- Keeps a stack of ring magnets and steel pole washers in line, as a pack that follows a cylinder tube inside a slide's carriage.
- Stack: 52 mm long; washers 51.94 mm and magnets 51.7 mm in outside diameter.
- At each end a spacer enters the sleeve with a spigot 51.94 mm in diameter and 4 mm long. The spigots must press on the stack; their shoulders are then 60 mm apart.
- Carriage bore around it: 56.2 mm. The pack must be free to shift about 0.3 mm in any direction.
- Side pull from the magnets: about 190 N. Thrust goes through the stack, not this part.
- It must not carry flux from one pole to the next.
- 600 a year.

A magnetic sleeve would bridge the poles, so this one is 304 stainless, turned from tube.

The bore is 52 mm, which leaves 0.06 mm on the washers' diameter: enough to slide them in, and little enough to keep the stack straight. The outside is 55.6 mm, which gives the 0.3 mm of float all round in the carriage. Between them is a 1.8 mm wall, ample for 190 N passed to the two spigots.

Length is 59.2 mm, 0.8 mm less than the distance between the shoulders. If it were longer than that distance, the spacers would clamp the sleeve and leave the magnets loose. All edges have 0.3 mm chamfers.

The part in FreeCAD (millimetres):

```python
"""Magnet sleeve."""

import FreeCAD as App
import Part
from FreeCAD import Vector

EDGE = 0.3  # chamfer of all edges
SHIM_D = 56
CENTRE_D = SHIM_D + 0.2
MAGNETS, MAGNET_T, POLE_T = 4, 8, 4
POLE_PITCH = MAGNET_T + POLE_T
STACK_L = MAGNETS * POLE_PITCH + POLE_T
SLEEVE_ID = 52
SLEEVE_D = CENTRE_D - 0.6
SPIGOT_L = 4
SLEEVE_L = STACK_L + 2 * SPIGOT_L - 0.8  # short, so that the spacers bear on the stack
outside = SLEEVE_D
inside = SLEEVE_ID
length = SLEEVE_L
edge = EDGE

part = Part.makeCylinder(outside / 2, length).cut(Part.makeCylinder(inside / 2, length))
part = part.makeChamfer(edge, [e for e in part.Edges if isinstance(e.Curve, Part.Circle)])

result = part
Part.show(result)
```
